Design the crank pin on which a tension spring hooks in a 600 A circuit breaker. Each breaker has four, two for the closing springs and two for the opening springs, which makes 8,000 a year. The pin sits in a 10 mm hole through a crank 10 mm thick, and behind some of the cranks another part lies directly against the face. The spring's hook pulls square to the pin, in a plane 22 mm from the crank's front face. The larger spring has 5.3 mm wire, is 40 mm outside and pulls with up to 597 N; its crank makes a full turn at every closing, so the hook must turn on the pin without wandering off.

The spring pulls 22 mm out from the crank, so bending at the crank's face governs: 597 N × 22 mm / 100 mm³ = 131 MPa in the 10 mm shank. C45 takes this as delivered, and one turned, zinc-plated pin serves both kinds of spring.

The shank is 0.05 mm over the hole and is pressed in. It is 9.5 mm long, so it ends 0.5 mm inside the 10 mm crank and cannot touch what lies behind. A 14 mm collar seats on the crank's face, which sets the depth of the press and supports the pin against tilting.

The hook runs in a groove 6 mm wide and 10 mm in diameter, which leaves the 5.3 mm wire 0.7 mm of play. Its walls stand 2 mm high on both sides and keep the hook in its plane as the crank goes round. The outer wall needs no more than 2 mm of thickness, as the spring pulls square to the pin.

The model, in FreeCAD:

```python
"""Spring pin."""

import FreeCAD as App
import Part
from FreeCAD import Vector

PRESS = 0.05
CRANK_T = 10
HOOK_OUT = 22
HOOK_D = 10
HOOK_W = 6


def turned(steps, start=0, lead=0.4):
    """Revolves steps (diameter, length) about z from start, with a lead-in at both ends."""
    corners, z = [], start
    for diameter, length in steps:
        corners += [(diameter / 2, z), (diameter / 2, z + length)]
        z += length
    first, last = corners[0][0], corners[-1][0]
    corners = [(first - lead, start), (first, start + lead), *corners[1:-1], (last, z - lead), (last - lead, z)]
    points = [Vector(r, 0, h) for r, h in [(0, start), *corners, (0, z), (0, start)]]
    profile = Part.Face(Part.makePolygon(points))
    return profile.revolve(Vector(0, 0, 0), Vector(0, 0, 1), 360)


pin = turned([(HOOK_D + PRESS, CRANK_T - 0.5), (HOOK_D + 4, HOOK_OUT - HOOK_W / 2), (HOOK_D, HOOK_W), (HOOK_D + 4, 2)], start=0.5 - CRANK_T)

result = pin
Part.show(result)
```
